- Emergency stop on top of a robotic mower. A hand must trip it wherever it lands, also at an edge.
- Datum: the floor of its well. The well is about 43 x 113 mm with 12 mm corners, and its rim is at 6 mm height.
- Two fixed guides, 64 mm apart along the long side, run from 17 mm below the floor to 8.5 mm above. Their bores taper from 7.36 to 6.9 mm fore and aft and are wider sideways. A lip seal, 7 x 11 x 2 mm, sits in the top of each.
- Round each guide stands a coil spring, 17.5 mm across, that must be 11.5 mm long at rest. Together they push with 12 to 16 N.
- Fixed pads at 0.6 mm height end the travel of 2.4 mm.
- A 15 mm washer, held by a 2.9 mm screw, must hang 17 mm below the floor at each guide to press a switch.
- Sun and rain. 20,000 a year.

An edge press is the hard case, because a wide bar tends to tilt and jam. I give it two long posts. They taper by half a degree like their guides, so the play fore and aft stays near 0.27 mm over the 23.5 mm below the seal. The bar can rock that way by only 0.7 degrees, about 0.2 mm at its edge, and still slides.

ASA in signal red keeps its colour outdoors, and posts and cap come as one moulding from two plates. The bar is a hollow cap of 42 x 112 mm with walls of 2.3 to 2.8 mm. It stands 8 mm above the well's rim, so a flat hand finds it.

Its roof is 2.5 mm thick and rests on the springs at 11.5 mm height. At rest its lower edge is 3 mm above the floor, which leaves exactly 2.4 mm to the pads. Each post ends in a pilot hole for its washer's screw.

The part in FreeCAD (millimetres):

```python
"""Stop bar. z counts from the ground, and the floor of its well lies at z = 239; x points forward, and y runs along the bar from its middle."""

import math
import FreeCAD as App
import Part
from FreeCAD import Vector

PIN_DRAFT = 0.55  # of core pins
THIN_CORNER_R = 1.2
PLINTH_Z = 245
STOP_L = 42
STOP_W = 112
STOP_R = 12
STOP_TOP = 253
STOP_FOOT = 242
STOP_POST_Y = 32
STOP_POST_Z = 222
STOP_SEAL = (7, 11, 2)
SMALL_PILOT = 2.3


def tan(degrees):
    return math.tan(math.radians(degrees))


def rounded(length, width, r, z):
    a, b = length / 2, width / 2
    c, d = a - r, b - r
    return Part.Wire([
        Part.makeLine(Vector(-c, -b, z), Vector(c, -b, z)),
        Part.makeCircle(r, Vector(c, -d, z), UP, 270, 360),
        Part.makeLine(Vector(a, -d, z), Vector(a, d, z)),
        Part.makeCircle(r, Vector(c, d, z), UP, 0, 90),
        Part.makeLine(Vector(c, b, z), Vector(-c, b, z)),
        Part.makeCircle(r, Vector(-c, d, z), UP, 90, 180),
        Part.makeLine(Vector(-a, d, z), Vector(-a, -d, z)),
        Part.makeCircle(r, Vector(-c, -d, z), UP, 180, 270),
    ])


def block(length, width, r, z0, z1, draft):
    """A rounded block of that size at z0, which narrows by its draft toward z1."""
    less = abs(z1 - z0) * tan(draft)
    return Part.makeLoft([rounded(length, width, r, z0), rounded(length - 2 * less, width - 2 * less, r - less, z1)], True, True)


def peg(start, way, length, d, draft):
    """A boss, pin or hole: d across at its start, narrowing by its draft along its way."""
    return Part.makeCone(d / 2, d / 2 - length * tan(draft), length, start, way)


def softened(solid, z, radius):
    """The solid with the edges round its top face, at z, filleted."""
    return solid.makeFillet(radius, [e for e in solid.Edges if abs(e.CenterOfMass.z - z) < 0.01])


UP = Vector(0, 0, 1)
DOWN = Vector(0, 0, -1)

bar = block(STOP_L, STOP_W, STOP_R, STOP_FOOT, PLINTH_Z + 1, 2)
less = (PLINTH_Z + 1 - STOP_FOOT) * tan(2)
bar = bar.fuse(block(STOP_L - 2 * less, STOP_W - 2 * less, STOP_R - less, PLINTH_Z + 1, STOP_TOP, 15)).removeSplitter()
bar = softened(bar, STOP_TOP, 2)
well = block(STOP_L - 4.6, STOP_W - 4.6, STOP_R - 2.3, STOP_FOOT, STOP_TOP - 2.5, 9)
bar = bar.cut(softened(well, STOP_TOP - 2.5, THIN_CORNER_R))
for y in (STOP_POST_Y, -STOP_POST_Y):  # guide posts
    bar = bar.fuse(peg(Vector(0, y, STOP_TOP - 2), DOWN, STOP_TOP - 2 - STOP_POST_Z, STOP_SEAL[0] + 0.15, 0.5))
    bar = bar.cut(peg(Vector(0, y, STOP_POST_Z), UP, 25, SMALL_PILOT, PIN_DRAFT))

result = bar.removeSplitter()
Part.show(result)
```
